Datum: the robot's flange axis; x runs along the gripper's beams.

- Job: join the robot's neck to the two beams from which its gripper and load hang.
- Neck, above: a foot 136 mm across with a spigot 80 mm in diameter and 5 mm long; six M10 threads on a 114 mm circle, the first on x; two 10 mm locating pins on the same circle, on y, projecting 9.5 mm. The pins must not be able to fall into the load.
- Beams, below: slotted profiles 40 mm wide, centred at y = ±110, which take M8 slot nuts anywhere along their length.
- Hanging mass 250 kg, centred 350 mm below; 15 m/s² sideways in an emergency stop.
- Outdoors. 150 a year.

The plate bridges the gap between the neck's foot and the beams. In a stop, 250 × 15 × 0.35 = 1.3 kN m tips the load. One beam then pulls with about 7.2 kN, 61 mm outside the nearest neck screws. Between their holes 138 × 15 mm of plate remain, which bend to about 84 MPa. 6061-T6 carries that easily.

It is milled from 15 mm tooling plate, already flat, and held through its own holes while the outline is cut. At 260 mm wide it ends flush with the beams' outer sides. Three 9 mm holes over each beam, 60 mm apart, spread the pull.

The 80 mm bore goes right through and takes the neck's spigot. Six 11 mm holes let M10 screws up from below, between the beams. The two pin holes are reamed 10 mm deep and stay blind, so the neck and the plate shut the pins in. The plate is tumbled and anodised.

CAD program (CadQuery, mm):

```python
"""Head plate."""

import cadquery as cq

LEAD_IN, REAMING = 1, 0.15  # a bore's chamfer; what a reamer takes off a side
NECK_PCD = 114
NECK_SPIGOT = (80, 5)  # into the head plate
HEAD_PLATE = (160, 260, 15)
BEAM_V = 110
CLEARANCE = {3: 3.4, 4: 4.5, 5: 5.5, 6: 6.6, 8: 9, 10: 11, 12: 13.5, 16: 17.5}


def blind_ream(d, depth, pilot):
    """The cutter of a reamed blind hole, down from the origin; pilot: a deeper drill before the reamer."""
    r = d / 2
    core = r - REAMING
    return (
        cq.Workplane("XZ")
        .polyline([(0, 0.5), (r, 0.5), (r, -depth), (core, -depth), (core, -pilot), (0, -pilot - 0.6 * core)])
        .close()
        .revolve(360, (0, 0, 0), (0, 1, 0))
    )


HEAD_PLATE_CORNER = 10

top = cq.Workplane("XY", origin=(0, 0, HEAD_PLATE[2]))
dowel_hole = blind_ream(10, 10, pilot=11).val()
neck_dowels = top.polarArray(NECK_PCD / 2, 90, 360, 2).eachpoint(lambda loc: dowel_hole.moved(loc))

plate = (
    cq.Workplane("XY")
    .box(*HEAD_PLATE, centered=(True, True, False))
    .edges("|Z")
    .fillet(HEAD_PLATE_CORNER)
    # seat of the neck's spigot
    .faces(">Z")
    .workplane(origin=(0, 0, HEAD_PLATE[2]))
    .hole(NECK_SPIGOT[0])
    .faces(">Z")
    .edges(cq.selectors.RadiusNthSelector(-1))
    .chamfer(LEAD_IN)
    # beam screws
    .faces(">Z")
    .workplane(origin=(0, 0, HEAD_PLATE[2]))
    .rarray(60, 2 * BEAM_V, 3, 2)
    .hole(CLEARANCE[8])
    # neck screws
    .faces(">Z")
    .workplane(origin=(0, 0, HEAD_PLATE[2]))
    .polarArray(NECK_PCD / 2, 0, 360, 6)
    .hole(CLEARANCE[10])
    .cut(neck_dowels)
)

result = plate
```
